- Seals both open sides of a cast connector box on a robot's base: one gasket against the base, one under the connector plate.
- Datum: centre of the box's face, y across, z up.
- The faces are 300 x 142 with 4 mm corners. The box's wall is 5 mm thick, with bosses round the screws.
- Four M6 screws at (±138, ±56) pass through the front joint. Their heads are sunk below the box's back face, in 11 mm counterbores. Six M4 screws at (±75, ±63) and (±142, 0) pass through the back joint.
- Each joint leaves a gap of 1 mm when tight.
- Grinding dust, splashes and traces of oil; IP54. The back joint is opened for service.
- 800 a year, two in each robot.

Two joints with the same outline can share one gasket, so one steel-rule die serves all 800. The gasket has the holes of both screw patterns, 6.6 mm for M6 and 4.5 mm for M4. In the front joint the M4 holes stay empty.

NBR sheet withstands oil and can be used again after the plate has been off. It is 1.2 mm thick and is squeezed to 1 mm, which is 17%.

The band is 7 mm wide, 2 mm more than the wall under it, all of it on the inside. Where a gasket laid slightly off shifts outward, it still covers the land. Where it shifts inward, it bares the land's outer edge by as much, and the rest of the 5 mm seals. Round each screw it widens to an eye 19 mm across. The eyes keep the rubber from tearing at the holes and hold the long, limp band in place while the screws go in. The outer edge follows the box.

The model, in build123d:

```python
"""Box gasket. It lies flat on z = 0, with x across the box and y up it. The centre of the box's face is at (0, 81)."""

import math
from collections import namedtuple
from build123d import *

STOCK = 2.5
LEAD_IN = 0.5  # chamfer at the mouth of a fitted seat
EDGE_BREAK, CHAMFER_TIP = 0.4, 1  # on the cut edges that a hand meets; how far the chamfer mill's point runs below the face
BOX_HALF = 150
BOX_Z = (10, 152)
FLOOR = Location()
WAYS = {"+X": (1, 0, 0), "-X": (-1, 0, 0), "+Y": (0, 1, 0), "-Y": (0, -1, 0), "+Z": (0, 0, 1), "-Z": (0, 0, -1)}
CUT = Mode.SUBTRACT


def facing(way, at=(0, 0, 0)):
    """The plane through a point that looks the given way."""
    return Plane(at, x_dir=(0, 1, 0) if "X" in way else (1, 0, 0), z_dir=WAYS[way])


def point(axis, level, at=(0, 0)):
    """A sketch's point at a level along an axis. Sketches across X are (y, z), across Y (x, z), across Z (x, y)."""
    return {"X": (level, *at), "Y": (at[0], level, at[1]), "Z": (*at, level)}[axis[-1]]


def corners_of(a, b, centre=(0, 0)):
    return [(centre[0] + i * a, centre[1] + k * b) for i, k in ((1, 1), (-1, 1), (-1, -1), (1, -1))]


def disc(r, at=(0, 0)):
    return Face(Wire.make_circle(r, Plane((*at, 0))))


def outline(*corners):
    """A face from its corners (u, v) or (u, v, radius). A negative radius is a chamfer."""
    spots, arcs = [Vector(c[0], c[1]) for c in corners], []
    for k, corner in enumerate(corners):
        here, r = spots[k], corner[2] if len(corner) > 2 else 0
        back, ahead = (spots[k - 1] - here).normalized(), (spots[(k + 1) % len(spots)] - here).normalized()
        half = math.acos(max(-1, back.dot(ahead))) / 2
        reach = r / math.tan(half) if r > 0 else -r
        arcs.append((here + back * reach, here + (back + ahead).normalized() * (r / math.sin(half) - r) if r > 0 else None, here + ahead * reach))
    edges = []
    for (start, middle, end), following in zip(arcs, arcs[1:] + arcs[:1]):
        if middle is not None:
            edges.append(Edge.make_three_point_arc(start, middle, end))
        elif (end - start).length > 1e-6:
            edges.append(Edge.make_line(start, end))
        if (following[0] - end).length > 1e-6:
            edges.append(Edge.make_line(end, following[0]))
    return Face(Wire(edges))


def oblong(u, v, r=0):
    """A rectangle from u[0] to u[1] and v[0] to v[1] with round corners."""
    return outline((u[0], v[0], r), (u[1], v[0], r), (u[1], v[1], r), (u[0], v[1], r))


def plate(size, r=0, at=(0, 0)):
    return oblong((at[0] - size[0] / 2, at[0] + size[0] / 2), (at[1] - size[1] / 2, at[1] + size[1] / 2), r)


def holes_at(d, places):
    return [disc(d / 2, at) for at in places]


def across(axis, level):
    return {"X": Plane.YZ.offset(level), "Y": Plane.XZ.offset(-level), "Z": Plane.XY.offset(level)}[axis]


def round_ends(body, axis, edge):
    for end, r in zip((0, -1), edge):
        if r:
            fillet(body.faces().filter_by(getattr(Axis, axis)).sort_by(getattr(Axis, axis))[end].edges(), r)


def slab(axis, sketch, low, high, edge=(0, 0), to=None):
    """A sketch extruded along an axis from low to high, or lofted to a second one, with its low and its high edge rounded."""
    with BuildPart() as body:
        if to is None:
            extrude(across(axis, low) * sketch, high - low, dir=WAYS["+" + axis])
        else:
            loft([across(axis, low) * sketch, across(axis, high) * to], ruled=True)
        round_ends(body, axis, edge)
    return body.part


def turned(profile, way="+Z", at=(0, 0, 0)):
    """A profile of (radius, height) corners revolved about the way through a point."""
    plane = facing(way, at)
    with BuildPart() as body:
        revolve(Plane(at, x_dir=plane.x_dir, z_dir=-plane.y_dir) * outline(*profile), Axis(at, plane.z_dir))
    return body.part


Face_ = namedtuple("Face_", "name way level size r at depth", defaults=[(0, 0), STOCK + 1])  # a flat, within a rectangle with round corners
Seat = namedtuple("Seat", "name way mouth floor d at fit island", defaults=[[(0, 0)], False, 0])  # round and flat-bottomed; fit: H7, with a lead-in
Holes = namedtuple("Holes", "name way mouth depth d at kind frame sunk", defaults=["drill", FLOOR, False])  # kind: drill, tap, ream or counterbore; frame: of slanted holes; sunk: with a broken mouth
Rim = namedtuple("Rim", "name way level plans skip hole tool tip", defaults=[None, False, 10, CHAMFER_TIP])  # the broken edge of a face, round plans or inside holes; skip: where higher metal stands by; tool: across the chamfer mill
PITCH = {3: 0.5, 4: 0.7, 5: 0.8, 6: 1, 8: 1.25, 10: 1.5, 12: 1.75}
TAP_DRILL = {3: 2.5, 4: 3.3, 5: 4.2, 6: 5, 8: 6.8, 10: 8.5, 12: 10.2}
CLEARANCE = {3: 3.4, 4: 4.5, 5: 5.5, 6: 6.6, 8: 9, 10: 11, 12: 13.5}


def point_angle(holes):
    return 180 if holes.kind == "counterbore" else 140


def drilled(holes):
    """The drill's diameter, and how deep its full diameter goes."""
    if holes.kind == "tap":
        return TAP_DRILL[holes.d], holes.depth + 2 * PITCH[holes.d]
    return (holes.d - 0.2, holes.depth + 1) if holes.kind == "ream" else (holes.d, holes.depth)


def rim_runs(rim):
    """A rim as runs of lines and arcs. The metal lies on their right, as the tool sees it."""
    runs, plane = [], across(rim.way[1], rim.level)
    for plan in rim.plans:
        for wire in Wire.combine((plan.outer_wire() - rim.skip).edges()) if rim.skip else [plan.outer_wire()]:
            run = (plane * wire).order_edges()
            on_the_right = run[0] @ 0.5 + (run[0] % 0.5).cross(Vector(WAYS[rim.way])) * EDGE_BREAK
            runs.append(run if (plane * plan).is_inside(on_the_right) != rim.hole else [edge.reversed() for edge in run[::-1]])
    return runs


def chamfer_along(edge, way, depth):
    """What a chamfer mill of 90 degrees sweeps beside a line or an arc."""
    start, up = edge @ 0, Vector(WAYS[way])
    left = up.cross(edge % 0)
    tip = start + left * (depth - EDGE_BREAK) - up * depth
    section = Face(Wire.make_polygon([tip, *[tip + (up + left * side) * (depth + EDGE_BREAK) for side in (-1, 1)]]))
    if edge.geom_type == GeomType.LINE:
        return Solid.extrude(section, edge @ 1 - start)
    return Solid.revolve(section, round(math.degrees(edge.length / edge.radius), 8), Axis(edge.arc_center, (start - edge.arc_center).cross(edge % 0)))


def cutters(feature):
    """The solids that a machined feature takes away."""
    axis, sign = feature.way[1], int(feature.way[0] + "1")
    if isinstance(feature, Rim):
        return [chamfer_along(edge, feature.way, feature.tip) for run in rim_runs(feature) for edge in run]
    if isinstance(feature, Face_):
        return [slab(axis, plate(feature.size, feature.r, feature.at), *sorted((feature.level, feature.level + sign * feature.depth)))]
    r = feature.d / 2
    if isinstance(feature, Seat):
        depth, inner = abs(feature.mouth - feature.floor), feature.island / 2
        rim = [(r, -LEAD_IN), (r + LEAD_IN, 0)] if feature.fit else [(r, 0)]
        profile = [(inner, -depth), (r, -depth), *rim, (inner, 0)]
    else:
        d, depth = drilled(feature)
        step = [(d / 2, -feature.depth), (r, -feature.depth)] if feature.kind in ("tap", "ream") else []
        rim = [(r, -EDGE_BREAK), (r + EDGE_BREAK, 0)] if feature.sunk else [(r, 0)]
        profile = [(0, -depth - d / 2 / math.tan(math.radians(point_angle(feature) / 2))), (d / 2, -depth), *step, *rim, (0, 0)]
    return [getattr(feature, "frame", FLOOR) * turned(profile, feature.way, point(axis, feature.mouth, at)) for at in feature.at]


def machined(blank, features):
    """Flats first, then seats, holes and the broken edges."""
    with BuildPart() as piece:
        add(blank)
        for kind in (Face_, Seat, Holes, Rim):
            if cuts := [cutter for feature in features if isinstance(feature, kind) for cutter in cutters(feature)]:
                add(cuts, mode=CUT, clean=False)
    return piece.part


BOX_MIDDLE = (0, sum(BOX_Z) / 2)
BOX_SCREWS, BOX_BOSS_D = corners_of(138, 56, BOX_MIDDLE), 19
PLATE_SCREWS = [*corners_of(75, 63, BOX_MIDDLE), (-142, BOX_MIDDLE[1]), (142, BOX_MIDDLE[1])]
Flat = namedtuple("Flat", "thickness outline cutouts drilled", defaults=[[]])
BOX_PLAN = oblong((-BOX_HALF, BOX_HALF), BOX_Z, 4)
GASKET_SHEET = 1.2  # squeezed to 1


def gasket(outer, inner, screws, boss):
    """A band between two outlines, with an eye round each screw. screws: hole diameter and places."""
    with BuildSketch() as opening:
        add(inner)
        add(holes_at(boss, [at for d, places in screws for at in places]), mode=CUT)
    return Flat(GASKET_SHEET, outer, [max(opening.faces(), key=lambda f: f.area), *[hole for d, places in screws for hole in holes_at(d, places)]])


BOX_GASKET = gasket(BOX_PLAN, oblong((7 - BOX_HALF, BOX_HALF - 7), (BOX_Z[0] + 7, BOX_Z[1] - 7), 2), [(CLEARANCE[6], BOX_SCREWS), (CLEARANCE[4], PLATE_SCREWS)], BOX_BOSS_D)
flat = BOX_GASKET

with BuildPart() as sheet:
    add(slab("Z", flat.outline, 0, flat.thickness))
    add([slab("Z", cutout, 0, flat.thickness) for cutout in flat.cutouts], mode=CUT)

result = machined(sheet.part, flat.drilled)
```
